A hydraulic folding machine for 3.2 m sheet clamps the sheet between finger noses and a bar in its table. Design the bar. Distances count back from the bend line and down from the table surface.

- The noses bear 1 to 11 mm back, with 280 kN along 3200 mm, and up to 24 kN on one finger 101.6 mm wide.
- The folding blade stands 1 mm ahead of the bend line. From 45 mm down, its carrier reaches 24 mm back.
- A riser carries the bar from 30 to 130 mm back, 30 mm down.
- Hinge blocks stand 1610 mm either side of the middle.
- Thirteen gauge stops, 30 mm wide and 200 mm apart about the middle, come to 40 mm back and reach 7 mm down.
- Sheet supports begin 138 mm back; drooping edges must slide forward onto the bar.
- Mill scale and dust; 400 folds a day.
- 60 a year.

The noses rub scaly sheet against the front of this bar all day, so it is 42CrMo4, milled all over, induction-hardened where the fingers clamp, and ground.

The front 30 mm overhangs the riser, because the blade's carrier swings below it. One finger at its heaviest gives 24 kN/101.6 mm × 29 mm = 6.9 kN mm per mm. On 30 mm of thickness that is 46 MPa.

The gauge stops run in thirteen channels 36 mm wide and 9 mm deep, with 3 mm free at each side and 2 mm below. They begin 30 mm back, so the strip under the noses stays whole. But that is also the riser's edge, and they leave only 21 mm of thickness there: the same finger gives up to 93 MPa, still far below the steel's yield point.

Sixteen M12 screws sit between and beyond the channels, 80 mm back over the riser's middle, their heads 2 mm below the surface. A ramp of 8 × 3 mm along the rear edge lifts a drooping sheet onto the bar. It weighs over 90 kg, hence two M12 threads for eye bolts.

The part in FreeCAD (millimetres):

```python
"""Bed bar."""

import FreeCAD as App
import Part
from FreeCAD import Vector

DOWN = Vector(0, 0, -1)
WORK_LENGTH = 3200
GAUGE_MIN = 40
CLEAR = {3: 3.4, 4: 4.5, 5: 5.5, 6: 6.6, 8: 9, 10: 11, 12: 13.5, 16: 17.5, 20: 22}
CBORE = {5: 10, 6: 11, 8: 15, 10: 18, 12: 20, 16: 26}
BED_BAR_W, BED_BAR_T, BED_BAR_RAMP = 130, 30, (8, 3)  # the ramp leads a folded edge back onto the bar
BED_SCREWS = [(200 * k - 1500, 80) for k in range(16)]
BED_BAR_EYES = [(x, BED_BAR_W / 2) for x in (-750, 750)]  # for eye bolts M12
STOP_W = 30
STOP_XS = [200 * k for k in range(-6, 7)]
CHANNEL_W = STOP_W + 6
CHANNEL_DEPTH = 9
CHANNEL_R = 8


def drill(shape, d, places, depth):
    """Holes from the top face down."""
    return shape.cut([Part.makeCylinder(d / 2, depth, Vector(x, y, 0), DOWN) for x, y in places])


def counterbore(shape, screw, places, depth, sink):
    shape = drill(shape, CLEAR[screw], places, depth)
    return drill(shape, CBORE[screw], places, sink)


def stop_channel(x):
    """A channel with rounded corners, open at the ramp side of the bar."""
    y = GAUGE_MIN - 10
    channel = Part.makeBox(CHANNEL_W, BED_BAR_W + 20 - y, CHANNEL_DEPTH, Vector(x - CHANNEL_W / 2, y, -CHANNEL_DEPTH))
    upright = [e for e in channel.Edges if abs(e.Length - CHANNEL_DEPTH) < 0.01]
    return channel.makeFillet(CHANNEL_R, upright)


corners = [(0, 0), (0, -BED_BAR_T), (BED_BAR_W, -BED_BAR_T), (BED_BAR_W, -BED_BAR_RAMP[1]), (BED_BAR_W - BED_BAR_RAMP[0], 0)]
profile = Part.makePolygon([Vector(-WORK_LENGTH / 2, y, z) for y, z in corners + corners[:1]])
bar = Part.Face(profile).extrude(Vector(WORK_LENGTH, 0, 0))
bar = counterbore(bar, 12, BED_SCREWS, BED_BAR_T, 14)
bar = drill(bar, 12, BED_BAR_EYES, BED_BAR_T)
bar = bar.cut([stop_channel(x) for x in STOP_XS])

result = bar
Part.show(result)
```
